Operators press a pair of insulated tongs into two clips on a wall holder, and pull them out again with one hand. Each clip grips the upright tube by itself; 2,000 clips are needed a year.

- Tube: 43 in diameter; other makes run from 40 to 45.
- Mounting face (the datum): a flat steel web 3 thick, 20 wide and 28 tall, with two 3.3 holes 10 apart, one above the other. It is already coated when the clip goes on.
- Holding: the tongs weigh 26 N, shared by two clips, and must not slide. If a knock moves them, their wider head lands on the upper clip, which then carries all 26 N.
- Hand force: at most 70 N per clip, in or out.
- The clip must open for a 45 tube and spring back fully.
- Projection from the datum: at most 60.
- Indoors, with dust and some condensation.

The jaws must open wide yet still grip, which calls for thin, hard spring steel: 20 x 0.7 strip at 47 HRC. With a 45 tube in the throat I estimate 980 MPa, against a yield near 1,350. Strip of 1.0 would reach about 1,400 and take a set. Both the stress and the grip are still to be tested.

The free bore is 35, smaller than any of the tubes, so the jaws stay loaded. Straight ramps of 20 degrees lead to a throat of 25. Outside it, tips flared at 50 degrees make a mouth of 34, where a 45 tube lands about 3 inside the cut ends. Shoulders beside the short necks stop the tube in front of the rivet heads. The clip projects 47.

The blank is laser cut from annealed strip and formed over a mandrel, then hardened, so forming leaves no stress to add to the working stress. It is phosphated and powder coated. Welding would spoil the temper, so the 16 wide base has two 3.3 holes for 3 mm rivets, which also stop it swivelling.

The model, in build123d:

```python
"""Tong clip, drawn lying on its back: the mounting face is z = 0, the mouth faces +Z and the upright tube runs along Y."""

from build123d import *

CORNER_R = 3  # corners at the clip's free ends
CLIP_W, CLIP_R, CLIP_FLAT = 20, 3, 1  # a short flat parts each two bends
CLIP_T = 0.7  # the tube goes in with about 35 N and comes out with about 40 N
CLIP_BASE, NECK_L, NECK_ANGLE, JAW_R = 16, 3, 55, 18
THROAT_L, THROAT_ANGLE = 10, 20  # a straight, shallow ramp to a throat of 25 grips firmly and lets go easily
TIP_L, FLARE_ANGLE = 4, 50  # a mouth of 34: a rod of 45 lands on the flares, clear of their cut ends
RIVET_HOLE_D = 3.3
RIVET_PITCH = 10
CLIP_RUNS = [CLIP_BASE / 2 - CLIP_T - CLIP_R, (CLIP_R, 90), NECK_L, (CLIP_R, -NECK_ANGLE), CLIP_FLAT,
             (JAW_R, NECK_ANGLE + THROAT_ANGLE), THROAT_L, (CLIP_R, -THROAT_ANGLE - FLARE_ANGLE), TIP_L]
STAND_HOLES = [(side * RIVET_PITCH / 2, 0) for side in (-1, 1)]
CLIP_HOLES = [(y, x) for x, y in STAND_HOLES]


def strip_section(runs, thickness, z=0):
    """The side view of a bent strip whose underside starts at height z and runs toward +x."""
    with BuildSketch(Plane.XZ) as section:
        with BuildLine():
            end, heading = Vector(0, z), Vector(1, 0)
            for run in runs:
                if isinstance(run, tuple):
                    radius, angle = run
                    edge = JernArc(end, heading, radius + thickness * (angle > 0), angle)
                else:
                    edge = Line(end, end + heading * run)
                end, heading = edge @ 1, edge % 1
            offset(amount=thickness, side=Side.LEFT)
        make_face()
    return section.sketch


def end_corners(strip, thickness):
    """The short edges at a strip's free ends."""
    return strip.edges().filter_by(GeomType.LINE).filter_by(lambda edge: abs(edge.length - thickness) < 0.001)


with BuildPart() as clip:
    extrude(strip_section(CLIP_RUNS, CLIP_T), CLIP_W / 2, both=True)
    mirror(about=Plane.YZ)
    fillet(end_corners(clip, CLIP_T), CORNER_R)
    with Locations(CLIP_HOLES):
        Hole(RIVET_HOLE_D / 2)

result = clip.part
```
